- Seals a cast cover to the side of a robot's forearm against dust and splashes (IP54). There is grease inside.
- Datum: the wrist axis; x runs forward along the arm.
- The cover's rim is a long oval: ends of radius 53 mm about x = 0 and x = -255, joined by straight sides.
- M4 screws pass at (48, 0), (-303, 0), (20, ±43.5), (-75, ±48), (-165, ±48) and (-250, ±48).
- Inside the rim, a round recess 85 mm across at the axis and a pocket 74 mm wide must stay open.
- Both faces are machined flat. The cover is taken off for service.
- 800 a year, for left and right sides.

Two flat machined faces and ten screws suit a plain flat gasket. NBR stands the grease and recovers when the cover is taken off and put back.

The ring follows the cover's rim outside and is 10 mm wide. Its inner radius of 43 mm clears the 85 mm recess by 0.5 mm. The screw holes are 4.5 mm and lie close to the ring's middle, with at least 2 mm of rubber on either side, so the seal goes round each screw without a break.

The sheet is 1.5 mm thick and is squeezed by a fifth, to 1.2 mm. The outline is the same above and below its long axis, so one part fits both sides of the arm. At 800 a year a steel-rule die is cheap, and it cuts the ring and its holes in one stroke.

The part in OpenSCAD (millimetres):

```openscad
// Side gasket. The wrist axis, the brief's datum, stands at x = 795 here.

$fn = 192;

FOREARM_L = 795;  // to the wrist centre
GASKET_SHEET = 1.5;
CLEAR_4 = 4.5;
COVER_R = 53;
COVER_X = 540;
GASKET_W = 10;
COVER_SCREWS = [
    [FOREARM_L + 48, 0],
    [COVER_X - 48, 0],
    for (p = [[815, 43.5], [720, 48], [630, 48], [545, 48]], side = [1, -1])
        [p[0], side * p[1]]
];

module oblong(r) {
    hull()
        for (x = [COVER_X, FOREARM_L])
            translate([x, 0])
                circle(r);
}

linear_extrude(GASKET_SHEET)
    difference() {
        oblong(COVER_R);
        oblong(COVER_R - GASKET_W);
        for (p = COVER_SCREWS)
            translate(p)
                circle(d = CLEAR_4);
    }
```
